An encoder rides on the end of a motor shaft, and its case has to be kept from turning without being held rigidly. As the motor warms up, the case moves about 0.3 mm along the shaft against the housing, and it wobbles slightly at up to 3,800 rpm. Any rotation of the case is a position error.

Datum: the centre of the case's front face. The case is 50 mm in diameter, with two M3 threads in that face, 20 mm either side of centre on the y axis. The housing offers two posts, 8 mm across with M3 threads, 35 mm either side of centre on the x axis. Their tops are 0.3 mm in front of the case's face, and a wall lies 4 mm beyond them. M3 pan heads are 2.4 mm high. It's dry there, and about 120 °C. We need 3,000 a year.

The part should be stiff in its own plane and soft across it, which is what a thin flat spring does. I use hard 301 strip, 0.3 mm thick, to fill the step between case and posts, and cut it by laser without bends.

A ring of 52 mm bore and 57 mm outside runs round the case with 1 mm to spare, so it can flex past it. Two ears reach out to the posts and two reach in to the case, at right angles, so four quarter arcs bend between them. Each has about 33 mm of free length, and 0.3 mm of travel stresses it to roughly 50 MPa, little for spring steel.

The arcs are 2.5 mm wide and 0.3 thick, so one is about 70 times stiffer sideways than across. The ears are 10 mm wide with 3.4 mm holes, and 2 mm fillets ease their roots, except on the ring's outside: there the two inner ears stick out by 1.5 mm and leave four sharp corners. Even if these triple the stress to 150 MPa, hard 301 yields only above 900, and the endless wobble, which swings only a part of that 150, would have to swing some 400 either way to crack it. With pan heads on the front, 1.6 mm is left to the wall.

CAD program (build123d, mm):

```python
"""Encoder tether. Stiff against turning; its narrow ring lies outside the encoder's case, and gives as the frame grows with heat."""

from math import hypot, sqrt
from build123d import *

clear = {3: 3.4, 4: 4.5, 5: 5.5, 6: 6.6}
tether_thickness, tether_d, tether_bore, tether_arm = 0.3, 57, 52, 10
tether_span, encoder_screw_span = 70, 40


def corners_at(sketch, *points):
    """The sketch's vertices at these points and at their mirror images."""
    return [v for v in sketch.vertices() if any(hypot(abs(v.X) - x, abs(v.Y) - y) < 0.01 for x, y in points)]


encoder_screws = [(0, side * encoder_screw_span / 2) for side in (1, -1)]

with BuildPart() as tether:
    with BuildSketch() as outline:
        Circle(tether_d / 2)
        SlotCenterToCenter(tether_span, tether_arm)
        Circle(tether_bore / 2, mode=Mode.SUBTRACT)
        with PolarLocations(encoder_screw_span / 2, 2, 90):
            Circle(tether_arm / 2)
            Rectangle(tether_arm, tether_arm, align=(Align.MIN, Align.CENTER))
        roots = [(sqrt(tether_d**2 - tether_arm**2) / 2, tether_arm / 2), (tether_arm / 2, sqrt(tether_bore**2 - tether_arm**2) / 2)]
        fillet(corners_at(outline, *roots), 2)
        with Locations((tether_span / 2, 0), (-tether_span / 2, 0), *encoder_screws):
            Circle(clear[3] / 2, mode=Mode.SUBTRACT)
    extrude(amount=tether_thickness)

result = tether.part
```
